A brush shaft passes through the double wall of a pool cleaner's hull and carries a pinion outside. It needs a bearing there; 60,000 a year.

Datum: shaft axis, z = 0 at the hull's outer face, outward positive.

- Hole in the hull: 22 mm at z = 0, narrowing by 0.6° a side, open through at about z = -21.
- Shaft 8 mm. The pinion's acetal hub is 14.8 mm at z = 4 and tapers by 0.6° a side to z = -17.5. Its teeth, 33.2 mm across, begin at z = 4.
- A retaining clip, 12 mm across, sits on the shaft at z = -22.5 to -21.8 and pushes outward.
- The turning brush begins at z = -22.8.
- A boss on the hull, 8.2 mm across and 4.5 mm high, stands 24 mm from the axis, with a pilot hole for a 3.5 mm screw.
- A ring gear meshes with the pinion on the side away from the boss. It begins at z = 2, and its teeth come to about 12.7 mm from the axis.
- Side load 103 N at z = 9 with a jammed brush; 111 rpm.
- Gritty water, no grease.

The hub that runs in it is acetal, so the bush is HDPE: an unlike plastic that slides wet and lets grit embed. It is injection moulded, and two pins meet in the shaft's bearing.

The load sits outside the hull, so the bearing reaches out to z = 3.5, half a millimetre short of the teeth. The bore is 15.15 mm at the mouth and follows the hub's taper. Over about 20 mm the mean pressure is 103/(14.6 × 20.4) = 0.35 MPa. The load lies beyond the mouth, so there it can reach about 2 MPa.

At the inner end an 8.25 mm bore, 3.6 mm long, steadies the shaft. A recess 1 mm deep there takes the clip and its thrust, and the end stops 0.2 mm short of the brush.

The sleeve fits the tapered hole with 0.13 mm of play a side. A 27 mm flange stops it; it is only 1.5 mm thick, which leaves 0.5 mm to the ring gear that passes over it. An ear with a cup goes over the hull's boss, where one screw holds it and the boss keeps it from turning.

CAD program (FreeCAD, mm):

```python
"""Brush bush. Its inner end also bears the shaft, and takes the clip's thrust."""

import math
import FreeCAD as App
import Part
from FreeCAD import Vector

SIDE_X = 155  # outer face of the hull, from the robot's middle; this part counts its z from here
PINION_Z = (4, 14.5)
PINION_HUB = 14.8
TUNNEL_X = 133
SHAFT_D = 8
BUSH_EAR, BUSH_BOSS, BUSH_FLOOR = 24, 4.5, -18  # the screw's distance from the axis, the height of the hull's boss, and the z at which the wide bore ends
LEAST = 0.6  # draft of seats and cored holes
CLEAR = {3.5: 3.9, 4.2: 4.6}


def cone(d, start, end, draft=1.0, at=(0, 0)):
    base = Vector(at[0], at[1], start)
    axis = Vector(0, 0, math.copysign(1, end - start))
    height = abs(end - start)
    if not draft:
        return Part.makeCylinder(d / 2, height, base, axis)
    return Part.makeCone(d / 2, d / 2 - height * math.tan(math.radians(draft)), height, base, axis)


def turned(corners):
    """A section (radius, z) revolved about z."""
    points = [Vector(r, 0, z) for r, z in corners]
    face = Part.Face(Part.makePolygon(points + points[:1]))
    return face.revolve(Vector(0, 0, 0), Vector(0, 0, 1), 360)


def bush(sleeve, depth):
    """A bearing for a pinion's hub, close under its teeth, with a flange and an ear for one screw. sleeve: its section inside the chassis."""
    neck, bore = PINION_Z[0] - 0.5, PINION_HUB + 0.35
    ear = (BUSH_EAR, 0)
    piece = turned([*sleeve, (13.5, 0), (13.5, 1.5), (10.2, 1.5), (10.1, neck), (0, neck)])
    piece = piece.fuse([
        Part.makeBox(BUSH_EAR - 11, 11, 1.5, Vector(11, -5.5, 0)),
        cone(12.4, 0, BUSH_BOSS + 2, 1, ear),
    ]).removeSplitter()
    for hole in (
        cone(8.6, 0, BUSH_BOSS, 1, ear),
        cone(CLEAR[3.5], 0, BUSH_BOSS + 2, 0, ear),
        cone(bore, neck, depth, LEAST),
        cone(bore + 1, neck, neck - 0.6, 45),
        cone(SHAFT_D + 0.25, depth, -30, 0),
    ):
        piece = piece.cut(hole)
    return piece.removeSplitter()


inner = TUNNEL_X - 0.6 - SIDE_X

result = bush([(0, inner + 1), (7.6, inner + 1), (7.7, inner), (10.2, inner), (10.64, inner + 0.8), (10.87, 0)], BUSH_FLOOR)
Part.show(result)
```
